A slewing bearing's balls go in through a 28 mm radial hole in its inner ring, and this plug closes it; measured from the ring's axis, the hole runs from 213 mm at the cable bore to 261 mm at the ring's outside, and an 8 mm pin parallel to that axis crosses it at 238 mm. The balls, 25 mm across on a 525 mm circle, roll over the plug's end, where the ring's own track dips by 0.28 mm along a 550 mm circle so that they pass unloaded, and the plug must continue that dip without a step. It must come out again from the bore for service without standing proud there, and 1,500 are made a year.

The end of this plug is a piece of ball track, so what matters is that it can't turn or shift. I turn it from 42CrMo4 bar to 27.97 mm, 0.03 under the hole. The pin's cross hole is 8.1 mm, which lets the pin pass while both the angle and the depth stay held.

It runs from 214 mm to the ring's outside at 261, so it stays 1 mm back from the cable bore. The outer end follows the ring's curve, and the track is cut into it along the same 550 mm circle as the dip. About 7.5 mm of metal remains between track and pin hole.

Balls pass without load when turning, so the plug stays soft and needs no grinding after hardening.

An M8 thread in the inner end takes a puller. Its drilling stops about 5 mm short of the pin hole. That end has a 1 mm chamfer.

The model, in FreeCAD:

```python
"""Filler plug. Along Z from its inner end."""

import FreeCAD as App
import Part
from FreeCAD import Vector
from math import cos, radians, sqrt, tan

BORE = 426
INNER_TOP = 99
BALL_CIRCLE, RING_GAP, EDGE = 525, 3, 1
INNER_D = BALL_CIRCLE - RING_GAP
BALL = 25
BALL_Z = 75
BALL_PLAY = 0.02
TRACK_R = 13
ARCH = (TRACK_R - BALL / 2 - BALL_PLAY) * cos(radians(45))  # each arc's centre lies this far past the ball's, both ways
PLUG, PLUG_PLAY, PLUG_HOLE, PLUG_END = 28, 0.03, 8.1, BORE / 2 + 1
DIP, DIP_CIRCLE = 0.28, 550  # at the plug the track is soft, and dips along this larger circle, so that the balls pass unloaded
DIP_CENTRE = Vector(0, (DIP_CIRCLE - BALL_CIRCLE) / 2 + DIP, 0)
PULLER, PULLER_CORE, PULLER_THREAD, PULLER_DRILL = 8, 6.8, 9, 13
PIN_RADIUS = 238
FLIP = App.Placement(Vector(0, 0, 0), App.Rotation(Vector(1, 0, 0), 180))


def turned(points):
    """An outline of (radius, z), revolved about Z."""
    outline = Part.makePolygon([Vector(x, 0, z) for x, z in points + points[:1]])
    return Part.Face(outline).revolve(Vector(0, 0, 0), Vector(0, 0, 1), 360)


def drilled(*steps):
    """The room of a hole that runs down from z = 0 in steps of (diameter, depth) and ends in the drill's point."""
    outline, top = [(0, 0)], 0
    for d, depth in steps:
        outline += [(d / 2, -top), (d / 2, -depth)]
        top = depth
    return turned(outline + [(0, -top - d / 2 / tan(radians(59)))])


def track(circle):
    """The room of the balls: four arcs that touch each ball at 45 degrees."""
    apex = sqrt(TRACK_R**2 - ARCH**2) - ARCH
    touch = (BALL / 2 + BALL_PLAY) * cos(radians(45))
    centre = Vector(circle / 2, 0, BALL_Z)
    corners = [centre + Vector(apex * u, 0, apex * v) for u, v in ((1, 0), (0, -1), (-1, 0), (0, 1))]
    middles = [centre + Vector(touch * u, 0, touch * v) for u, v in ((1, -1), (-1, -1), (-1, 1), (1, 1))]
    arcs = [
        Part.Arc(start, middle, end).toShape()
        for start, middle, end in zip(corners, middles, corners[1:] + corners[:1])
    ]
    return Part.Face(Part.Wire(arcs)).revolve(Vector(0, 0, 0), Vector(0, 0, 1), 360)


def dip():
    return track(DIP_CIRCLE).translated(DIP_CENTRE)


PLUG_PLACE = App.Placement(Vector(0, -PLUG_END, BALL_Z), App.Rotation(Vector(1, 0, 0), 90))

length, r = INNER_D / 2 - PLUG_END, (PLUG - PLUG_PLAY) / 2
plug = turned([(0, 0), (r - EDGE, 0), (r, EDGE), (r, length + EDGE), (0, length + EDGE)])

to_plug = PLUG_PLACE.inverse().toMatrix()
plug = plug.common(Part.makeCylinder(INNER_D / 2, INNER_TOP).transformed(to_plug))
plug = plug.cut(dip().transformed(to_plug))

plug = plug.cut(Part.makeCylinder(PLUG_HOLE / 2, 2 * PLUG, Vector(0, -PLUG, PIN_RADIUS - PLUG_END), Vector(0, 1, 0)))
plug = plug.cut(drilled((PULLER, PULLER_THREAD), (PULLER_CORE, PULLER_DRILL)).transformed(FLIP.toMatrix()))

result = plug.removeSplitter()
Part.show(result)
```
